- A digger's dipper hangs from the boom's tip by two side plates; this is one of them. Yearly need: 2,000.
- Datum: the hinge pin, carried in a 56 mm boss that is welded into the plate.
- The dipper is a box tube, 100 mm wide, so the plates lie on its sides 100 mm apart. Its faces are 55 and 135 mm from the datum, and its capped top is 52 mm above it.
- The boom's tip turns between the plates. Its tube is 80 mm wide, but the sleeve round the pin is 99 mm long, which leaves 0.5 mm on each side.
- Worst load: the arm swings against an obstacle while digging. One plate then takes up to 120 kN at the pin, along the dipper.
- Stones and wet soil.

The load runs along the dipper, 55 mm away from the tube that must take it, so the plate works as a short deep bracket. At the tube's face it is about 157 mm high and 15 mm thick: 120 kN × 55 mm on that section gives 107 MPa, comfortable for S355.

The plate lies flat on the tube's side and covers most of its 80 mm depth, which gives long welds along the edges. Its top is level with the tube's cap.

Round the pin, 24 mm of plate remains above the boss and about 37 mm on the outer side. The hole is 56.4 mm, 0.4 mm over the boss, so the boss can be lined up in the jig before it is welded. The cheek can therefore be used as it leaves the laser, without machining. Four of the five outer corners are rounded, by 6 to 20 mm.

The part in OpenSCAD (millimetres):

```openscad
// Dipper cheek.

$fn = 96;

DIPPER_TUBE = [100, 80, 6, 9];
EAR_T = 15;
BOSS_D = 56;
DIPPER_X = -95;
DIPPER_TOP = 37;

DIPPER_FRONT = DIPPER_X - DIPPER_TUBE[1] / 2;
DIPPER_HEAD = DIPPER_TOP + EAR_T;

function radius(c) = len(c) > 2 ? c[2] : 0;

// Direction of the straight run that leaves circle a for circle b.
function along(a, b) =
    let (d = [b[0] - a[0], b[1] - a[1]])
    atan2(d[1], d[0]) + asin((radius(a) - radius(b)) / norm(d));

// Points on circle c, from the run that arrives at angle a to the one that leaves at angle b.
function bend(c, a, b) =
    let (
        r = radius(c),
        turn = (b - a + 900) % 360 - 180,
        steps = max(1, ceil(abs(turn) * $fn / 360))
    )
    r == 0
        ? [[c[0], c[1]]]
        : [for (i = [0 : steps])
            let (t = a + turn * i / steps)
            [c[0] + r * sin(t), c[1] - r * cos(t)]];

// The outline that runs anticlockwise round circles [x, y, r]: r < 0 is a hollow, and without r it is a corner.
module belt(circles) {
    n = len(circles);
    runs = [for (i = [0 : n - 1]) along(circles[i], circles[(i + 1) % n])];
    polygon([
        for (i = [0 : n - 1])
            each bend(circles[i], runs[(i + n - 1) % n], runs[i])
    ]);
}

module outline() {
    belt([
        [DIPPER_FRONT + 6, DIPPER_HEAD],
        [DIPPER_FRONT + 16, -105, 10],
        [-72, -103, 12],
        [-4, -92, -22],
        [46, -50, 20],
        [58, DIPPER_HEAD - 6, 6]
    ]);
}

linear_extrude(height = EAR_T)
    difference() {
        outline();
        circle(d = BOSS_D + 0.4);
    }
```
